A 2.6 kg battery lies on a thin deck in an aircraft, held down by straps. Something at each end must keep it from sliding lengthwise.

- The deck is 1.5 mm thick. At each end it has a slot 3.2 mm wide with 20 mm of straight length and round ends, centred 1.5 mm beyond the battery's furthest position.
- The battery's end is 91 mm wide and 64 mm high, with a soft wrapping.
- Worst load: the aircraft stood on its side, so the battery's whole weight, 25 N, leans on one stop.
- Nothing may stand out below the deck, where a rib passes.
- A rib also stands 7 mm behind the stop's back.
- 800 a year.

A flat piece standing in the slot is enough, so I rout it from 3 mm phenolic laminate and bond it in. The tenon is 20 mm wide and 1.5 mm deep, flush with the deck's underside.

Above the deck the stop is 36 mm wide and 10 mm high. If the battery pushes at the very top, the tenon sees 25 x 10 = 250 N mm on 20 x 3² / 6 = 30 mm³, about 8 MPa, which is little for this laminate. The shoulders on either side of the tenon rest on the deck and set the height.

A router leaves a round inside corner, which would hold the shoulders off the deck. I therefore cut a 3 mm relief into each shoulder beside the tenon. The two top corners have a 3 mm radius to spare the battery's wrapping.

The model, in build123d:

```python
"""Pack stop. Drawn flat, with its shoulders on y = 0 and its tenon below."""

from build123d import *

DECK_T = 1.5
STOP_W, STOP_H, STOP_T, STOP_TENON, STOP_CORNER = 36, 10, 3, 20, 3
SIDES = (-1, 1)

with BuildPart() as stop:
    with BuildSketch() as outline:
        Rectangle(STOP_W, STOP_H, align=(Align.CENTER, Align.MIN))
        fillet(outline.vertices().group_by(Axis.Y)[-1], STOP_CORNER)
        Rectangle(STOP_TENON, DECK_T, align=(Align.CENTER, Align.MAX))
        with Locations(*[(i * (STOP_TENON + STOP_CORNER) / 2, 0) for i in SIDES]):  # relief for the cutter
            Circle(STOP_CORNER / 2, mode=Mode.SUBTRACT)
    extrude(amount=STOP_T)

result = stop.part
```
